- Closes the service opening in the side of a mobile robot's electrical cabinet. Fans, filters and breakers are reached through it.
- Datum: the opening's lower corner on the hinge side, at the outer face of the painted steel skin. The opening is 618 mm wide and 592 mm high, and the door must lie flush in it.
- Two concealed steel hinges: pins 9.5 mm in from the hinge edge, 7 mm behind the face, at heights of 87.5 and 477.5 mm. Swing 107°.
- A flush lock with a body of 22.6 x 84.6 mm, centred 580.5 mm across and 294.5 mm up.
- A frame post stands behind the lock side, from 607.5 mm across onward, 6 mm behind the face. It carries a foam seal.
- Knocks from trolleys and careless users; workshop dust. The fans blow filtered air into the cabinet, so that air leaks outward through the door's gaps while they run.
- 100 a year.

A flat panel of 612 x 587 mm leaves 2.5 mm at the hinge side, top and bottom, and a little more at the lock. Only the lock side has a seal: at the other gaps the fans' air keeps dust out, and some can enter when they stand still. I cut it by laser from 1.5 mm DC01 and bend it, which needs no tool of its own at 100 a year. Steel also takes the hinge leaves by welding and the same paint as the skin.

A bare sheet this wide would drum and bow when leaned on, so the upper and lower edges are folded in by 16 mm. That keeps these edges straight, but the middle can still drum, and a push of 100 N there bows it by roughly 6 mm. The upright edges stay flat. On the lock side the post leaves only 4.5 mm behind the sheet, which the seal fills. The folds stop 12 mm short of the door's ends and so pass the post with 5 mm to spare. Beyond them the sheet ends 3 mm lower at the top and 3 mm higher at the bottom, so the gap at the four corners is 5.5 mm.

The lock's cut-out is 23 x 85 mm with 3 mm corners, 0.4 mm larger than the body each way.

The part in OpenSCAD (millimetres):

```openscad
/* Door, drawn where it sits in the robot: the opening's lower corner on the hinge side is at x = -340, y = -422.5, z = 342.5. Its outside faces -x, y runs from the hinges to the lock, and z is up. */

$fn = 96;

CAB_W = 340;
SKIN_T = 1.5;
DOOR_Y = [-420, 192];
DOOR_Z = [345, 932];
DOOR_LIP = 16;
LATCH_Y = 158;
LATCH_Z = 637;

t = SKIN_T;
y0 = DOOR_Y[0];
y1 = DOOR_Y[1];
z0 = DOOR_Z[0];
z1 = DOOR_Z[1];

function arc(c, r, a0, a1, n = $fn / 4) =
    [for (i = [0 : n]) let (a = a0 + (a1 - a0) * i / n) c + r * [cos(a), sin(a)]];

module slab(x0, x1, y0, y1, radius) {
    offset(r = radius)
        translate([x0 + radius, y0 + radius])
            square([x1 - x0 - 2 * radius, y1 - y0 - 2 * radius]);
}

// A flange along y. Its outside corner is at the origin; the sheet runs on toward +z.
module lip(length, width, t, radius) {
    c = [radius + t, radius + t];
    rotate([90, 0, 0])
        linear_extrude(height = length, center = true)
            polygon(concat(
                [[t, radius + t + 1], [0, radius + t + 1]],
                arc(c, radius + t, 180, 270),
                [[width, 0], [width, t]],
                arc(c, radius, 270, 180)
            ));
}

module block(x0, x1, y0, y1, z0, z1) {
    translate([x0, y0, z0])
        cube([x1 - x0, y1 - y0, z1 - z0]);
}

difference() {
    union() {
        block(-CAB_W, t - CAB_W, y0, y1, z0 + 2 * t, z1 - 2 * t);
        translate([-CAB_W, (y0 + y1) / 2, z0])
            lip(y1 - y0 - 24, DOOR_LIP, t, t);
        translate([-CAB_W, (y0 + y1) / 2, z1])
            mirror([0, 0, 1])
                lip(y1 - y0 - 24, DOOR_LIP, t, t);
    }
    translate([-CAB_W, 0, 0])
        rotate([90, 0, 90])
            linear_extrude(height = 4, center = true)
                slab(LATCH_Y - 11.5, LATCH_Y + 11.5, LATCH_Z - 42.5, LATCH_Z + 42.5, 3);
}
```
